- Gives a robot's rear hatch something to screw into, at the edge of the plastic side shell beside it.
- Datum: body's centre; the rear face is at y=238, bowed R1200, and turns into an R78 corner from about x=112.
- The shell is 3 mm ABS and begins at x=100. No screw may show on it.
- The hatch is also 3 mm thick, flush with the shell, and ends at x=99.7.
- One M4 × 10 screw passes through the hatch at x=88, square to the surface. It is opened at every service.
- Pull on the screw: up to 50 N, if someone tugs at the hatch.
- Free room: x from 79 to 145, 25 mm inward from the shell, 13 mm above and below the screw.
- Four per robot, 160 a year. The same piece should serve left and right.

Since the shell may show no screw, the tab is bonded inside it and reaches out behind the hatch. It runs from x = 80 to 122: 22 mm glued to the shell, 20 mm as a ledge for the hatch. Its outer face copies the inside of the skin, including the start of the corner, so the glue line stays even. That curve and the small number point to sintered PA12.

It is 24 mm high. A 50 N pull acts 23 mm from the middle of the bond and stresses its edge with about 0.7 MPa, which is modest for an adhesive.

Threads cut in nylon would wear with every service. The 5 mm hole, square to the surface, therefore takes a melted-in M4 insert, and the tab is about 10 mm thick there to bury it.

Top and bottom are alike, so turning the piece over makes it fit the other side.

The model, in build123d:

```python
"""Hatch tab."""

import math
from build123d import *

WALL = 3
PLAN = (190, -238, 238, 88, 78)  # half width, front, rear, front and rear corner radius
BOWS = (900, 1800, 1200)  # radii of the front, the sides and the rear
HALF, FRONT, REAR = PLAN[:3]
HATCH_HALF = 100
HATCH_SCREW_X = 88
ADD, CUT, KEEP = Mode.ADD, Mode.SUBTRACT, Mode.INTERSECT
CENTRE = [(0, 0)]


def across(axis, at=0):
    """The sketch plane square to an axis; its coordinates are the other two, in the order x, y, z."""
    return {"x": Plane.YZ.offset(at), "y": Plane.XZ.offset(-at), "z": Plane.XY.offset(at)}[axis]


def push(sketch, axis, length, mode=ADD):
    extrude(sketch, length, dir=[int(axis == k) for k in "xyz"], mode=mode)


def slab(axis, w, h, r, a, b, points=CENTRE, mode=ADD):
    with BuildSketch(across(axis, a)) as s, Locations(*points):
        RectangleRounded(w, h, r) if r else Rectangle(w, h)
    push(s.sketch, axis, b - a, mode)


def block(x0, x1, y0, y1, z0, z1, mode=ADD):
    slab("z", x1 - x0, y1 - y0, 0, z0, z1, [((x0 + x1) / 2, (y0 + y1) / 2)], mode)


def corners(half, low, high, r_low, r_high, bows, widest=0):
    """For the two corners on +x of a bowed outline: centre, radius, and the normals where it meets the end and the side."""
    side = Vector(half - bows[1], widest)
    for centre, bow, r, way in ((Vector(0, low + bows[0]), bows[0], r_low, -1), (Vector(0, high - bows[2]), bows[2], r_high, 1)):
        span, u = (centre - side).length, (centre - side).normalized()
        run = ((bows[1] - r) ** 2 - (bow - r) ** 2 + span ** 2) / (2 * span)
        corner = side + u * run + Vector(-u.Y, u.X) * way * math.sqrt((bows[1] - r) ** 2 - run ** 2)
        yield corner, r, (corner - centre).normalized(), (corner - side).normalized()


def bowed(half, low, high, r_low, r_high, bows, widest=0):
    """An outline of four bowed sides and four round corners, all tangent."""
    a, b = ([c + n * r for n in (end, (end + side).normalized(), side)] for c, r, end, side in corners(half, low, high, r_low, r_high, bows, widest))
    centre = Vector(half - bows[1], widest)
    right = [*a, centre + ((a[2] + b[2]) / 2 - centre).normalized() * bows[1], *b[::-1]]
    loop = [Vector(-b[0].X, b[0].Y), *[Vector(-p.X, p.Y) for p in right[-2::-1]], Vector(0, low), *right, Vector(0, high)]
    return Wire([Edge.make_three_point_arc(*(loop + loop)[k:k + 3]) for k in range(0, 16, 2)])


def column(z0, z1, inset=0):
    """The upright part of the body, inset under the skin."""
    outline = bowed(HALF - inset, FRONT + inset, REAR - inset, PLAN[3] - inset, PLAN[4] - inset, [b - inset for b in BOWS])
    return Solid.extrude(Pos(0, 0, z0) * Face(outline), (0, 0, z1 - z0))


def facing(point, normal):
    """A place on a wall: z points out of it, y up it."""
    return Plane(point, x_dir=Vector(0, 0, 1).cross(Vector(normal)), z_dir=normal).location


def on_rear(x, z, inset=0):
    normal = Vector(x / BOWS[2], math.sqrt(1 - (x / BOWS[2]) ** 2))
    return facing(Vector(0, REAR - BOWS[2], z) + normal * (BOWS[2] - inset), normal)


def wall_holes(d, places, depth=10):
    add([at * Solid.make_cylinder(d / 2, depth + 4, across("z", -depth)) for at in places], mode=CUT)


with BuildPart() as p:
    block(HATCH_SCREW_X - 8, HATCH_HALF + 22, REAR - 16, REAR, -12, 12)
    add(column(-13, 13, WALL), mode=KEEP)
    wall_holes(5, [on_rear(HATCH_SCREW_X, 0)], 20)

result = p.part
```
